- Lower half of a small camera that clips under a drone's battery bay and comes off by hand for replacement.
- Origin: body centre, x forward, heights above the floor.
- Bay: floor underside at 42.4, 9.7 high inside. Slots around x = 7.7, 9.4 long, span y = 11.9 to 14.2 on both sides; beyond them lie ledges at height 43.9.
- Lid: meets this half at 36.2; outline x = -16.5 to 25, y = ±13. Beside the hooks it is notched in to y = ±11.2, so that they can bend.
- Circuit board: 0.8 thick, underside at 34.8; 1.4 mm screws from below at (-13.2, -8.2) and (20, 8.2).
- Video sender under the board: 18 x 16 x 2.6, centred at x = 0.5; it gets warm.
- Lens: 7 across, axis at y = 0, height 36.2, looking forward; its base, 8.5 square, spans x = 15.5 to 19.5. Aerial lead: 1.2, at y = -8.7, same height. Socket at the rear: 6.75 wide, y = 7, from height 35.6 up.
- The whole camera weighs 9.5 g and takes knocks.
- 100,000 a year.

Clipping and unclipping by hand asks for sprung hooks, so the case is moulded in ABS, which stands the bending as they snap in.

Each hook is 0.9 mm thick and 8.8 mm wide, and its barb catches 0.4 mm of ledge. From seam to barb it is 7.9 mm long, so bending it clear at the barb, as it snaps in, strains it by 1.5 x 0.9 x 0.4 / 7.9² = 0.9 %. The barbs sit 0.2 mm above the ledges, so they snap over before the camera meets the bay. Their backs are square, so a straight pull doesn't wedge them off the ledges; with the cell out, a pinch frees them.

That pinch sets how far the barbs may catch. The bay is too low for fingers, so they press on the hooks under its floor, about 3.1 mm above the seam. From there, freeing a barb strains its hook by 3 x 0.9 x 0.4 / (3.1 x (3 x 7.9 - 3.1)) = 1.7 %, where ABS stands about 2 %, and takes some 15 N. Barbs that catch 0.8 mm would double both, to 3.4 % and 30 N.

The case swells out to carry the hooks, and the barbs stand proud of it, so the mould reaches them from below without a slide. A cross wall and two gussets keep the hooks' roots from turning inward.

Six slots in the floor cool the sender. Two hollow columns carry the board and hide the screw heads. Lens and aerial pass through half-round notches in the rim, and a shallow notch at the rear clears the socket.

The model, in CadQuery:

```python
"""Camera case."""

import math
import cadquery as cq

PLAY = 0.1
CLEAR_D = 1.6
WELL_D = 3.1
WELL_FLOOR = 1
CAMERA_SOCKET = (6.75, 3.4, 5.5, 7)
CAMERA_REAR, CAMERA_FRONT, CAMERA_HALF, CAMERA_Z, CAMERA_SEAM, CAMERA_CORNER = -16.5, 25, 13, 30.6, 36.2, 3
CAMERA_WALL, CAMERA_BOARD_T, CAMERA_SCREWS = 0.95, 0.8, [(-13.2, -8.2), (20, 8.2)]
CAMERA_BOARD_TOP = CAMERA_SEAM - 0.6
HOOK_X = 7.7
HOOK_W = 9
HOOK_T = 0.9
HOOK_Y = 14.1
BARB = 0.4  # catch on the ledge; a longer one overstrains the hook when it is pinched under the bay
LEDGE_Z = 43.9
BARB_Z = LEDGE_Z + 2 * PLAY  # the barbs pass their ledges before the lid meets the bay
LENS_D = 7
LENS_BASE = (4, 8.5)
LENS_X = 15.5
SENDER, SENDER_X = (18, 16, 2.6), 0.5
LOUVRE, LOUVRE_PITCH, LOUVRE_COUNT = (14, 1.4), 3, 6  # under the sender
LEAD_Y = 7
AERIAL_Y = -8.7
COAX_D = 1.2


def tan(degrees):
    return math.tan(math.radians(degrees))


def posts(root, tip, d, draft=0.0):
    """A boss or core pin along z at each screw: d across at its tip, wider toward its root by the draft."""
    length = tip - root
    return (
        cq.Workplane("XY", origin=(0, 0, root))
        .pushPoints(CAMERA_SCREWS)
        .circle(d / 2 + length * tan(draft))
        .extrude(length, taper=draft)
    )


def pad(x0, x1, y0, y1, root, tip, draft=1.0):
    """A rib or window along z: of these sizes at its tip, wider toward its root by the draft."""
    width, depth = abs(x1 - x0), abs(y1 - y0)
    grow = 2 * abs(tip - root) * tan(draft)
    return (
        cq.Workplane("XY", origin=((x0 + x1) / 2, (y0 + y1) / 2, root))
        .rect(width + grow, depth + grow)
        .workplane(offset=tip - root)
        .rect(width, depth)
        .loft(ruled=True)
    )


def tray(x0, x1, half, rim, bottom, corner, edge):
    """A drafted box with round corners, from its rim to a bottom with a round edge."""
    outline = cq.Sketch().rect(x1 - x0, 2 * half).vertices().fillet(corner)
    return (
        cq.Workplane("XY", origin=((x0 + x1) / 2, 0, rim))
        .placeSketch(outline)
        .extrude(bottom - rim, taper=1)
        .faces("<Z")
        .edges()
        .fillet(edge)
    )


def camera_body(inset):
    """The camera from its seam to its bottom; with an inset, the room that far inside."""
    return tray(CAMERA_REAR + inset, CAMERA_FRONT - inset, CAMERA_HALF - inset, CAMERA_SEAM, CAMERA_Z + inset, CAMERA_CORNER - inset, 1.4 - inset)


def camera_openings():
    """Lens, aerial and socket pass through the seam."""
    front = (
        cq.Workplane("YZ", origin=(CAMERA_FRONT - 2, 0, 0))
        .moveTo(0, CAMERA_SEAM)
        .circle((LENS_D + PLAY) / 2)
        .moveTo(AERIAL_Y, CAMERA_SEAM)
        .circle((COAX_D + PLAY) / 2)
        .extrude(3)
    )
    socket = cq.Workplane("XY", origin=(CAMERA_REAR - 1, LEAD_Y, CAMERA_BOARD_TOP - PLAY)).box(
        3, CAMERA_SOCKET[0] + 0.4, CAMERA_SOCKET[1] + 0.3, centered=(False, True, False)
    )
    return front.union(socket)


CAMERA_BOARD_Z = CAMERA_BOARD_TOP - CAMERA_BOARD_T
CAMERA_SEAT = CAMERA_BOARD_Z - WELL_FLOOR


def camera_wells():
    return posts(CAMERA_Z - 1, CAMERA_SEAT, WELL_D, 1)


def hook_roots(inset):
    """The case swells out under each hook; with an inset, the room that far inside."""
    half, low = HOOK_W / 2 - inset - 0.07, CAMERA_Z + 1.6 + inset
    return pad(HOOK_X - half, HOOK_X + half, inset - HOOK_Y + 0.17, HOOK_Y - inset - 0.17, CAMERA_SEAM, low)


def make_camera_case():
    """The lower half. Its two square-backed hooks snap through the bay's floor and stand proud of the lid; with the cell out, a pinch of about 15 N under the bay frees them."""
    catch, tip = BARB_Z, HOOK_Y + PLAY + BARB
    stands = posts(CAMERA_Z - 1, CAMERA_BOARD_Z, WELL_D + 2 * CAMERA_WALL, 1)
    cradle = pad(LENS_X + 1.5, LENS_X + 2.5, -LENS_BASE[1] / 2, LENS_BASE[1] / 2, CAMERA_Z, CAMERA_SEAM - LENS_BASE[1] / 2)
    # A cross wall in front of the sender and a gusset on each side of it keep the hooks' roots from turning in
    ahead, beside = SENDER_X + SENDER[0] / 2 + 0.4, SENDER[1] / 2 + 0.3
    braces = [pad(ahead, ahead + CAMERA_WALL, -HOOK_Y, HOOK_Y, CAMERA_Z, CAMERA_BOARD_Z - PLAY, 0.6),
              *[pad(2 * HOOK_X - ahead - CAMERA_WALL, 2 * HOOK_X - ahead, side * beside, side * HOOK_Y, CAMERA_Z, CAMERA_BOARD_Z - PLAY, 0.6) for side in (1, -1)]]
    hook = [(HOOK_Y - PLAY - HOOK_T, CAMERA_SEAM), (HOOK_Y - PLAY, CAMERA_SEAM), (HOOK_Y, catch), (tip, catch), (tip, catch + 0.4), (HOOK_Y - 0.2, catch + 2.3), (HOOK_Y - HOOK_T + 0.03, catch + 2.3)]

    room = camera_body(CAMERA_WALL).union(hook_roots(HOOK_T)).cut(stands).cut(cradle)
    for brace in braces:
        room = room.cut(brace)
    case = camera_body(0).union(hook_roots(0)).cut(room)

    for side in (1, -1):
        case = case.union(
            cq.Workplane("YZ", origin=(HOOK_X, 0, 0))
            .polyline([(side * y, z) for y, z in hook])
            .close()
            .extrude(HOOK_W / 2 - PLAY, both=True)
        )

    louvres = (
        cq.Workplane("XY", origin=(SENDER_X, 0, CAMERA_Z))
        .rarray(LOUVRE_PITCH, 1, LOUVRE_COUNT, 1)
        .slot2D(*LOUVRE, 90)
        .extrude(CAMERA_WALL)
    )
    return (
        case.cut(louvres)
        .cut(camera_openings())
        .cut(camera_wells())
        .cut(posts(CAMERA_Z, CAMERA_SEAM, CLEAR_D))
    )


result = make_camera_case()
```
